- Closes the oil-filled gear case of a wheel drive and lies between case and wheel hub. 320 a year.
- Datum: wheel axis on the case's machined face; x toward the motor, y down.
- The case is open over three joined circles: 170 mm at x = 0, 124 at x = 130.5 and 78 at x = 216. Its rim is 22 mm wide round the largest circle and narrows to 10 beside the middle one.
- Nothing inside comes nearer to the face than 2.6 mm.
- The hub's 170 mm spigot passes through and is centred in the case. Its 290 mm flange clamps this part with six M16 bolts on a 256 mm circle, at 36, 72, 108, 180, 252 and 324 degrees from x.
- The case has three M8 threads round the motor end: (216, ±56) and (272, 0).
- Oil must stay in; splashes and dust outside.

Everything inside ends below the case's face, so the cover can be flat. I cut it by laser from 6 mm mild steel and paint it, but not where case and hub flange clamp it: paint there creeps, and the hub's bolts would lose preload. At 320 a year that needs no tool, and rolled plate is even enough in thickness to lie under the hub's flange.

The outline follows the case's rim, with a lobe of 20 mm radius round each of four hub bolts and a square foot round the other two. Its inner corners are rounded to 14 mm.

The hub's spigot is centred in the case, so the cover must not touch it. Its hole is 170.5 mm. The six bolt holes are 17.5 mm and let the M16 bolts pass without carrying side load.

The hub clamps one end firmly. The motor end lies beyond its flange, so three M8 screws hold it down there, through 9 mm holes. Their play lets the cover swing about 2 mm at the hub, more than the gap round the spigot, so they are tightened only once the hub is bolted on. Oil also gets into the gap round the spigot, so flange sealant goes on both faces, toward the case and under the hub's flange. That keeps the oil in, with no groove or cut gasket.

CAD program (OpenSCAD, mm):

```openscad
// Gear cover. Shuts in the oil; it is bedded in flange sealant.

$fn = 192;

MODULE = 3;
PINION_TEETH = 20;
IDLER_TEETH = 37;
GEAR_TEETH = 50;
IDLER_X = MODULE * (GEAR_TEETH + IDLER_TEETH) / 2;
MOTOR_X = IDLER_X + MODULE * (IDLER_TEETH + PINION_TEETH) / 2;
CASE_WALL = 22;
CASE_BOSS = 20;
CASE_END = 144;
CASE_BLEND = 14;
CASE_FOOT = [124, 144];
COVER_T = 6;
COVER_SCREWS = [[MOTOR_X, -56], [MOTOR_X + 56, 0], [MOTOR_X, 56]];
HUB_SPIGOT = 170;
HUB_PCD = 256;
HUB_HOLES = 10;
CLEAR_8 = 9;
CLEAR_16 = 17.5;

function polar(r, angle) = [r * cos(angle), r * sin(angle)];

function bolt_circle(d, count, start) =
    [for (i = [0 : count - 1]) polar(d / 2, start + 360 * i / count)];

HUB_BOLTS = bolt_circle(HUB_PCD, HUB_HOLES, 0);
TIE_BOLTS = [for (i = [2, 3]) HUB_BOLTS[i]];  // the lowest two go right through the gear case
HUB_SCREWS = [for (i = [1, 5, 7, 9]) HUB_BOLTS[i]];

module holes(points, d) {
    for (p = points)
        translate(p) circle(d = d);
}

module rounded_rectangle(size, r) {
    offset(r = r)
        square([size[0] - 2 * r, size[1] - 2 * r], center = true);
}

// A wall round the gear room, bosses for four hub bolts, a foot for the lowest two and a square end for the motor.
module case_outline() {
    offset(r = -CASE_BLEND) offset(r = CASE_BLEND) {
        circle(r = HUB_SPIGOT / 2 + CASE_WALL);
        for (p = HUB_SCREWS)
            hull() {
                circle(r = CASE_BOSS);
                translate(p) circle(r = CASE_BOSS);
            }
        translate([0, CASE_FOOT[1] / 2])
            rounded_rectangle(CASE_FOOT, CASE_BOSS);
        translate([MOTOR_X / 2 + CASE_END / 4, 0])
            rounded_rectangle([MOTOR_X + CASE_END / 2, CASE_END], 22);
    }
}

linear_extrude(height = COVER_T)
    difference() {
        case_outline();
        holes([[0, 0]], HUB_SPIGOT + 0.5);
        holes(concat(HUB_SCREWS, TIE_BOLTS), CLEAR_16);
        holes(COVER_SCREWS, CLEAR_8);
    }
```
